A lifting carriage runs on two vertical rails in front of a folded steel column. The column's 5 mm web is not flat enough for a rail, and this part makes up for that. Two per machine, 24 a year.

Heights are from the floor, depths from the column's face.

- Rail: 20 mm wide, from 506 to 1,634 mm high, M5 screws every 60 mm from 530. Its edge needs a straight reference.
- The guide blocks are 44 mm wide. Their underside runs 4.6 mm above the rail's base, and the carriage plate runs 30 mm above it.
- The carriage plate must clear a screw nut that reaches 52 mm from the column.
- End stops: M5 screws at 488, 499, 1,641 and 1,652 mm. Their bodies begin at 470 and end at 1,670.
- The column has 7 mm holes every 50 mm from 530 to 1,580 along each rail's centre line.
- Each guide block pulls or presses with about 0.8 kN.

Accuracy has to come after welding, since welding moves the column. The part therefore starts as a sawn S235 flat bar, 1,204 mm long, and is plug welded through the column's 7 mm holes. Then both bars are milled in one set-up, which makes their rail seats level and parallel.

The finished seat is 25 mm off the column. With the 30 mm of rail and block, the carriage plate runs at 55 mm and clears the nut by 3.

Beside the 20 mm seat stands a shoulder, 2 mm wide and 3 high, for the rail's edge. It passes under the guide blocks with 1.6 mm to spare.

The 23 M5 threads are also cut after milling, so they follow the rail's pitch and not the weld's. They are 12.5 mm deep and their drillings about 15, which leaves 10 mm of solid bar above the welds.

CAD program (build123d, mm):

```python
"""Riser. Plug welded to the column; both risers' seats and datum shoulders are then milled in one set-up."""

from build123d import *

RAIL_W = 20
RAIL_PITCH = 60
STOP_T = 12
STOP_HOLES = (18, 29)
BUFFER_L = 25
LIFT = (595, 1545)
LIFT_RAIL, LIFT_END_HOLE = (506, 1634), 24  # on to the stops' feet
LIFT_HOLES = range(LIFT_RAIL[0] + LIFT_END_HOLE, LIFT_RAIL[1], RAIL_PITCH)
RISER, RISER_SHOULDER = (22, 25), 3
CARRIAGE = (210, 176)
RIGHT, LEFT, BACK, FRONT, UP, DOWN = (Vector(v) for v in ((1, 0, 0), (-1, 0, 0), (0, 1, 0), (0, -1, 0), (0, 0, 1), (0, 0, -1)))
CUT = Mode.SUBTRACT
BOTH = (-1, 1)
PITCH = {3: 0.5, 4: 0.7, 5: 0.8, 6: 1, 8: 1.25, 10: 1.5, 12: 1.75}
CORE = {3: 2.5, 4: 3.3, 5: 4.2, 6: 5, 8: 6.8, 10: 8.5, 12: 10.2}


def block(x, y, z, mode=Mode.ADD):
    with Locations((sum(x) / 2, sum(y) / 2, sum(z) / 2)):
        Box(abs(x[1] - x[0]), abs(y[1] - y[0]), abs(z[1] - z[0]), mode=mode)


def bosses(points, along, d, length, mode=Mode.ADD):
    with Locations(*[Plane(p, z_dir=along) for p in points]):
        Cylinder(d / 2, length, align=(Align.CENTER, Align.CENTER, Align.MIN), mode=mode)


def holes(points, along, d, depth):
    bosses(points, along, d, depth, CUT)


def tapped(points, along, d, depth):
    """Blind threads, drilled three pitches deeper."""
    holes(points, along, d, depth)
    holes(points, along, CORE[d], depth + 3 * PITCH[d])


LIFT_STOPS = [end + s * (CARRIAGE[1] / 2 + BUFFER_L + STOP_T) for end, s in zip(LIFT, BOTH)]
RISER_HOLES = [*LIFT_HOLES, *(z - s * d for z, s in zip(LIFT_STOPS, BOTH) for d in STOP_HOLES)]
RISER_Z = (LIFT_STOPS[0] - 2, LIFT_STOPS[1] + 2)

with BuildPart() as part:
    block((-RAIL_W / 2, RISER[0] - RAIL_W / 2), (0, RISER[1] + RISER_SHOULDER), RISER_Z)
    block((-RAIL_W / 2, RAIL_W / 2), (RISER[1], RISER[1] + RISER_SHOULDER), RISER_Z, CUT)
    tapped([(0, RISER[1], z) for z in RISER_HOLES], FRONT, 5, 12.5)

result = part.part
```
